A cylinder's piston rod drives a lever made of two 4 mm cheeks, whose inner faces are 17.1 mm apart. The rod's end is 12 mm thick with an 11 mm eye, and swings 26 degrees against the lever under up to 1,260 N. An M8 screw is the axis. It enters through an 11 mm hole in the left cheek and leaves through an 8.15 mm hole in the right one, where a nut holds it. Design the piece between screw and rod, 6,000 a year. The screw must be fully tightened without drawing the cheeks together, and the pivot must come apart for service.

If the screw clamped both cheeks, tightening it would bend them inward. So this sleeve goes in through the left cheek and the rod's eye, and stands on the inner face of the right cheek. The screw clamps it there, and the left cheek only rests on it.

For that it must reach past the left cheek's outer face: 17.1 + 4 + 0.1 = 21.2 mm. The last 0.1 mm keeps the screw's head off the cheek.

The outside is 10.9 mm, 0.1 mm under the eye, and the 8.2 mm bore passes the screw. The rod presses on it with only 1,260 / (10.9 × 12) = 10 MPa. Tempered 42CrMo4 bar therefore needs no hardening after turning and stands the screw's clamping force. Both ends have 0.3 mm chamfers to find the holes, and the sleeve is blackened.

CAD program (FreeCAD, mm):

```python
"""Eye sleeve. It goes in through the left cheek and the rod's eye, which turns on it; the M8 screw clamps it to the right cheek."""

import FreeCAD as App
import Part
from FreeCAD import Vector

SHEET = 4
BAR_PLAY, LEVER_PLAY = 0.4, 0.6  # side play in the linkage that the cheeks straddle: inside its outer sheets, and between these and the cheeks
SLIP = 0.1  # the sleeve stands out so far past the left cheek, under the screw's head
TAIL_IN = 0.05  # from the middle plane between the cheeks to the linkage's inner sheets
FORK_IN = TAIL_IN + SHEET + BAR_PLAY / 2  # the same to its outer sheets
LEVER_IN = FORK_IN + SHEET + LEVER_PLAY / 2  # the same to the cheeks' inner faces
EYE_SLEEVE_D = 10.9
EYE_SLEEVE_BORE = 8.2
EYE_SLEEVE_LENGTH = 2 * LEVER_IN + SHEET + SLIP  # from the right cheek out through the left one
BREAK = 0.3  # lead-in of holes, bushes and pins
outside = EYE_SLEEVE_D
bore = EYE_SLEEVE_BORE
length = EYE_SLEEVE_LENGTH

bush = Part.makeCylinder(outside / 2, length)
bush = bush.cut(Part.makeCylinder(bore / 2, length + 2, Vector(0, 0, -1)))
bush = bush.makeChamfer(BREAK, [e for e in bush.Edges if isinstance(e.Curve, Part.Circle)])

result = bush
Part.show(result)
```
